Design the rod that keeps a palletizing robot's wrist level. It runs beside the forearm and joins a crank at the elbow to a horn on the wrist.

Datum is the line between its two 15 mm pins, 765 mm apart and parallel. Each pin clamps an 18 mm thick eye between a 20 mm shoulder and a 21 mm washer. The elbow pin comes from one side and the wrist pin from the other. The load is up to 6 kN, push or pull, when the brakes stop a full crate.

With the forearm folded right down, a stop lug on the lower arm comes within 9 mm of the datum line, on the forearm's side, about 170 mm from the elbow pin. The other side is free. It works in dusty sheds. 300 a year.

The body is 34 deep. A straight bar of that depth would hit the lug, so the link bows 14 mm away from the forearm, which puts the near edge 3 mm beyond the datum line and leaves about 6 mm to the lug.

The bow adds bending. At 6 kN a 34 x 17 section sees 10 MPa of direct stress and 26 of bending. As a strut it would buckle sideways at about 40 kN. Ductile iron takes those loads and the shocks, and a sand casting gives the bow and thick eyes in one piece.

The eyes are 42 across, cast with 3 mm of stock on each face and machined to 18. Both are bored in one set-up, because their distance and parallelism set the wrist's level. The body lies 0.5 mm below the eye faces. A sand casting this long can be out by more than that, so the cutter may skim the body beside an eye, which does no harm.

The part in build123d (millimetres):

```python
"""Front link."""

import functools
import math
from collections import namedtuple
from build123d import *

FOREARM_L = 765
DRAFT, STOCK, LEAD_IN = 1.2, 3, 0.8
Pivot = namedtuple("Pivot", "bore outside width cone cup collar seal length boss pcd cap_screw cap_t end_screw washer washer_t")
EYE = Pivot(15, 35, 11.75, 11, 10, 20, 32, 50, 54, 45, 4, 4, 6, 21, 3)  # the bearings, 30202 to ISO 355, sit in the crank and the horn; the link uses only the pin's bore
LINK_T, LINK_W, LINK_EYE_R = 18, 34, 21
LINK_KNEE = 82
FRONT_LINK_CRANK = 14


def right(x=0, y=0, z=0):
    return Location((x, y, z), (0, 90, 0))


def left(x=0, y=0, z=0):
    return Location((x, y, z), (0, -90, 0))


def outline(corners, r=0, inset=0):
    """A polygon with round corners; a corner (x, y, r) has its own radius. inset moves every side inward."""
    points = [Vector(*c[:2]) for c in corners]
    sense = math.copysign(1, sum(a.cross(b).Z for a, b in zip(points, points[1:] + points[:1])))
    turns = []
    for k, p in enumerate(points):
        a, b = (p - points[k - 1]).normalized(), (points[(k + 1) % len(points)] - p).normalized()
        turn = math.atan2(a.cross(b).Z, a.dot(b))
        inward = Vector(0, 0, sense).cross(a + b).normalized()
        p = p + inward * (inset / math.cos(turn / 2))
        radius = corners[k][2] if len(corners[k]) > 2 else r
        if radius:
            convex = math.copysign(1, turn * sense)
            radius = max(radius - convex * inset, 1)
            leg = radius * abs(math.tan(turn / 2))
            turns.append([p - a * leg, p + inward * (convex * radius * (1 / math.cos(turn / 2) - 1)), p + b * leg])
        else:
            turns.append([p])
    edges = []
    for here, after in zip(turns, turns[1:] + turns[:1]):
        edges += [Edge.make_three_point_arc(*here)] if len(here) == 3 else []
        edges.append(Edge.make_line(here[-1], after[0]))
    return Wire(edges)


def oblong(x0, x1, y0, y1):
    return [(x0, y0), (x1, y0), (x1, y1), (x0, y1)]


def slab(corners, low, high, parting, r=0, edge=0, draft=DRAFT, inset=0, on=Plane.YZ):
    """A cast prism, widest at the parting, with its end edges rounded."""
    levels = sorted({low, min(max(parting, low), high), high})
    wires = [on.offset(h).location * outline(corners, r, inset + abs(h - parting) * math.tan(math.radians(draft))) for h in levels]
    solid = Solid.make_loft(wires, ruled=True)
    ends = solid.faces().sort_by(Axis(on.origin, on.z_dir))
    return solid.fillet(edge, ends[0].edges() + ends[-1].edges()) if edge else solid


def revolved(profile):
    return Solid.revolve(Face(Plane.XZ.location * outline(profile)), 360, Axis.Z)


def drum(r, centre, low, high, parting, edge=3):
    """A cast boss along x, widest at the parting."""
    levels = sorted({low, min(max(parting, low), high), high})
    side = [(r - abs(h - parting) * math.tan(math.radians(DRAFT)), h, edge if h in (low, high) else 0) for h in levels]
    return right(0, *centre) * revolved([(0, low), *side, (0, high)])


class Turned(BasePartObject):
    """A profile (r, z) revolved about z."""

    def __init__(self, profile, mode=Mode.ADD):
        super().__init__(revolved(profile), mode=mode)


class Round(Turned):
    """A rod or ring along z."""

    def __init__(self, d, low, high, bore=0, mode=Mode.ADD):
        super().__init__(oblong(bore / 2, d / 2, low, high), mode)


class Seat(Turned):
    """A bored seat with a lead-in chamfer, from the face inward."""

    def __init__(self, d, depth):
        r = d / 2
        super().__init__([(0, 1), (r + LEAD_IN + 1, 1), (r, -LEAD_IN), (r, -depth), (0, -depth)], Mode.SUBTRACT)


class Faced(Round):
    """The stock that a cutter takes off a round face."""

    def __init__(self, d, height=STOCK + 1):
        super().__init__(d, 0, height, mode=Mode.SUBTRACT)


@functools.cache
def link_casting(length, crank):
    """A link between eyes at y = 0 and length, from x = 0, bowed toward +z by crank."""
    h, knee, middle = LINK_W / 2, LINK_KNEE, LINK_T / 2
    side = [(0, -h + 2, 3), (knee + 6, crank - h, 30), (length - knee - 6, crank - h, 30), (length, -h + 2, 3), (length, h + 1, 3), (length - knee + 6, crank + h, 30), (knee - 6, crank + h, 30), (0, h + 1, 3)]
    with BuildPart() as link:
        add(slab(side, 0.5, LINK_T - 0.5, middle, edge=2))
        for y in (0, length):
            add(drum(LINK_EYE_R, (y, 0), -STOCK, LINK_T + STOCK, middle, 2))
    return link.part


length = FOREARM_L
crank = FRONT_LINK_CRANK

with BuildPart() as link:
    add(link_casting(length, crank))
    for y in (0, length):
        with Locations(left(0, y), right(LINK_T, y)):
            Faced(2 * LINK_EYE_R + 4)
            Seat(EYE.bore, LINK_T / 2 + 1)

result = link.part
```
